Design the outer cover of the right knee drive on a walking exoskeleton. Datum: knee axis; x forward, y up, z outward; angles from x towards y.

It meets an inner cover at z 0 on a 108 mm circle with a neck: x −23 to 40 at y 30, −23 to 32.5 at y 50, −23 to 27 at y 66, and −23 to 23 at y 83. A 40 × 18 tube leaves upward through the neck. Four M6 heads, 10 across, stand to z 15 at x ±9.5, y 61 and 75.

The motor ends at z 62, with eight M2.5 threads on an 80 circle from 0°. Electronics reach z 67, leads radius 50.5. A 16 mm cable socket points outward at 118°, z 37. It is fitted from inside, has a flat 7 mm from its centre on the leg's side, and takes a nut 20 across flats at radius 59. People plug and unplug it. 50 a year.

A cable socket pointing sideways out of a round shell would need a slide in a mould, and 50 a year pay for no mould at all. So the cap is printed in PA12 with 2.5 mm walls, then painted.

The barrel reaches z 72 and its rim is rounded 22. The neck narrows upward towards the tube and leaves room round it. Over the bolt heads there are 11 mm holes, since the heads stand higher than the neck's upper end.

The socket sits on a round boss, 28 across, that ends flat at radius 59. A nut cannot seat on a curved wall, and the boss gives it a full face. The hole copies the socket's flat with 0.15 mm play, so the socket does not turn when someone tightens the plug.

Eight 7.5 mm bosses carry the cap on the motor's face, with the M2.5 heads sunk.

CAD program (FreeCAD, mm):

```python
"""Right knee cap. It is built as the left one, with x to the rear, and mirrored at the end, so that x points forward."""

import math
import FreeCAD as App
import Part
from FreeCAD import Vector


def polar(radius, angle):
    return radius * math.cos(math.radians(angle)), radius * math.sin(math.radians(angle))


def circle_of(radius, count, z, start=0):
    return [Vector(*polar(radius, start + 360 * k / count), z) for k in range(count)]


SCREW_CLEAR, SCREW_HEAD = 2.9, 4.5  # M2.5
CAN_TOP = 62
CAP_SCREW_R = 40
CAP_SCREWS = circle_of(CAP_SCREW_R, 8, CAN_TOP + 3)
POD_R, POD_Z, POD_CORNER, POD_WALL = 54, (-37, 72), 22, 2.5
KNEE_SEAM = 0
SEAM = 0.3
KNEE_NECK = [(30, -40, 23, 24), (50, -32.5, 23, 19), (66, -27, 23, 15.5), (83, -23, 23, 13.5)]  # height, front, rear, half width
PORT_ANGLE, PORT_R, PORT_Z, PORT_D, PORT_BOSS = 62, POD_R + 5, 37, 16, 28  # the loom's plug on the knee pod
PORT_FLAT = 7
KNEE_PORT = (App.Placement(Vector(0, 0, 0), App.Rotation(Vector(0, 0, 1), PORT_ANGLE))
             * App.Placement(Vector(PORT_R, 0, PORT_Z), App.Rotation(Vector(0, 1, 0), 90)))
INNER_WIDE = 18
KNEE_BOLTS = [Vector(x, y, INNER_WIDE / 2) for y in (61, 75) for x in (-9.5, 9.5)]


def drill(shape, places, d, depth=60, above=0):
    return shape.cut([Part.makeCylinder(d / 2, depth + above, p - Vector(0, 0, depth)) for p in places])


def counterbore(shape, places, depth=60, above=20):
    """A clearance hole, and room for the cap head above the face that it bears on."""
    shape = drill(shape, places, SCREW_CLEAR, depth)
    return drill(shape, places, SCREW_HEAD + 0.5, 0, above)


def barrel(wall):
    top = POD_Z[1] - wall
    bottom = POD_Z[0] + wall
    body = Part.makeCylinder(POD_R - wall, top - bottom, Vector(0, 0, bottom))
    rim = [e for e in body.Edges if abs(e.CenterOfMass.z - top) < 1e-3]
    return body.makeFillet(POD_CORNER - wall, rim)


def neck_section(y, front, rear, half, radius):
    """A rounded rectangle across the neck."""
    corners = [(rear - radius, half - radius, 0), (front + radius, half - radius, 90),
               (front + radius, radius - half, 180), (rear - radius, radius - half, 270)]
    arcs = []
    for x, z, start in corners:
        points = []
        for angle in (start, start + 45, start + 90):
            dx, dz = polar(radius, angle)
            points.append(Vector(x + dx, y, z + dz))
        arcs.append(points)
    edges = []
    for k, points in enumerate(arcs):
        edges.append(Part.Arc(*points).toShape())
        edges.append(Part.LineSegment(points[2], arcs[(k + 1) % 4][0]).toShape())
    return Part.Wire(edges)


def knee_neck(wall):
    sections = []
    for y, front, rear, half in KNEE_NECK:
        if wall and y == KNEE_NECK[-1][0]:
            y += 1
        sections.append(neck_section(y, front + wall, rear - wall, half - wall, 2 + POD_WALL - wall))
    return Part.makeLoft(sections, True, False, False, 8)


def blended(body, neck, radius):
    """Two bodies, with a fillet where they meet."""
    both = body.fuse(neck)
    if radius:
        meeting = [e for e in both.Edges
                   if e.CenterOfMass.y > 30
                   and all(abs(math.hypot(v.X, v.Y) - POD_R) < 1e-3 for v in e.Vertexes)]
        both = both.makeFillet(radius, meeting)
    return both


def knee_pod(wall):
    pod = blended(barrel(wall), knee_neck(wall), 0 if wall else 6)
    port = Part.makeCylinder(PORT_BOSS / 2 - wall, 14 - wall, Vector(0, 0, -14))
    return pod.fuse(port.transformed(KNEE_PORT.toMatrix()))


def pod_half(screws, reach):
    """The upper half of the pod, with bosses that reach under its screws to what they go into."""
    cavity = drill(knee_pod(POD_WALL), screws, 7.5, reach, 30)
    shell = knee_pod(0).cut(cavity)
    shell = shell.common(Part.makeBox(200, 200, 100, Vector(-100, -100, KNEE_SEAM + SEAM)))
    return counterbore(shell, screws, 5, 30)


def flatted(play):
    """The opening for the knee socket's barrel."""
    depth = POD_WALL + 2
    opening = Part.makeCylinder(PORT_D / 2 + play, depth, Vector(0, 0, 1 - depth))
    flat = Part.makeBox(PORT_D, PORT_D, depth, Vector(PORT_FLAT + play, -PORT_D / 2, 1 - depth))
    return opening.cut(flat)


def make_left_knee_cap():
    cap = pod_half(CAP_SCREWS, 3)
    cap = drill(cap, KNEE_BOLTS, 11, -1, 20)
    return cap.cut(flatted(0.15).transformed(KNEE_PORT.toMatrix()))


piece = make_left_knee_cap()

result = piece.mirror(Vector(0, 0, 0), Vector(1, 0, 0))
Part.show(result)
```
